- This plate carries the servo that turns a small robot arm, and the supports on which the turntable slides.
- Datum: the turning axis; +y is the rear.
- Servo: hangs below with its shaft up on the axis. Case 40.4 × 19.6 mm, long side along y, middle at y = 10; its upper part rises through the deck. Flange screws, 4-40, at x = ±5, y = −14 and 34.
- Posts: six, with 4-40 threads, on a 44.5 mm radius every 60° from +x.
- Slide supports: five 4-40 screws stand up through the deck on a 26 mm radius, at −90°, −18°, 54°, 126° and 198°. Each must be set in height to 0.05 mm from below, then locked by a nut.
- Load: up to 35 N down on one support; 0.54 N m of servo torque.
- Indoors; 500 a year.

The supports decide how this plate is made. If their screws turn in threads in the deck itself, height is set by turning: 4-40 has 0.635 mm of pitch, so 0.05 mm is 28° of turn. A 3.2 mm sheet gives five turns of thread, enough for 35 N pressing down, and the nut underneath locks it.

I rout the outline and openings in polycarbonate, with a 2 mm cutter for the window's 1 mm corners, then drill and tap the five holes. A laser would char polycarbonate of this thickness.

The servo's window is 41.0 × 20.2 mm, 0.3 mm clear all round, with a small notch at its front end. Between window and nearest tapped hole 3.8 mm remains. The disc is 101.6 mm across, which leaves 4.7 mm outside the post holes. Flange and post holes are 3.1 mm, so screws pass freely.

CAD program (FreeCAD, mm):

```python
"""Deck."""

import math

import FreeCAD as App
import Part
from FreeCAD import Vector

T = 3.2  # 1/8 inch polycarbonate
THREAD = 2.85
CLEAR = 3.1  # clearance hole for 4-40
SERVO_L = 40.4
SERVO_W = 19.6
SERVO_MID = 10.0  # shaft to the middle of the case
FLANGE_HOLES = [(SERVO_MID + x, y) for x in (-24, 24) for y in (-5, 5)]  # standard servo pattern, 48 x 10
WINDOW_PLAY = 0.6
NOTCH_L, NOTCH_W = 5.5, 4.0  # shared with the arm's servo windows, where it passes the lead; here the lead comes out below the deck and goes round its edge
BASE_D = 101.6
POST_R = 44.5
POSTS = 6
GLIDE_R = 26.0
GLIDE_ANGLES = range(-90, 270, 72)


def polar(radius, degrees):
    return radius * math.cos(math.radians(degrees)), radius * math.sin(math.radians(degrees))


POST_AT = [polar(POST_R, k * 360 / POSTS) for k in range(POSTS)]
GLIDE_AT = [polar(GLIDE_R, a) for a in GLIDE_ANGLES]


def holes(points, d):
    """Round cut-outs, as a compound to subtract."""
    return Part.Compound([Part.makeCylinder(d / 2, T, Vector(x, y, 0)) for x, y in points])


def rounded_box(x, length, width, radius):
    """Box of the deck's thickness centred on (x, 0), with rounded upright edges."""
    box = Part.makeBox(length, width, T, Vector(x - length / 2, -width / 2, 0))
    return box.makeFillet(radius, [e for e in box.Edges if e.BoundBox.ZLength > T / 2])


def servo_bay():
    """Window and flange holes for a standard servo whose shaft is at the origin, with a notch at the end nearer the shaft."""
    window = rounded_box(SERVO_MID, SERVO_L + WINDOW_PLAY, SERVO_W + WINDOW_PLAY, 1)
    notch = rounded_box(SERVO_MID - SERVO_L / 2, 2 * NOTCH_L, NOTCH_W, 1.5)
    return Part.Compound([window.fuse(notch).removeSplitter(), holes(FLANGE_HOLES, CLEAR)])


part = Part.makeCylinder(BASE_D / 2, T)
part = part.cut(servo_bay().rotated(Vector(0, 0, 0), Vector(0, 0, 1), 90))
part = part.cut(holes(POST_AT, CLEAR))
part = part.cut(holes(GLIDE_AT, THREAD))

result = part
Part.show(result)
```
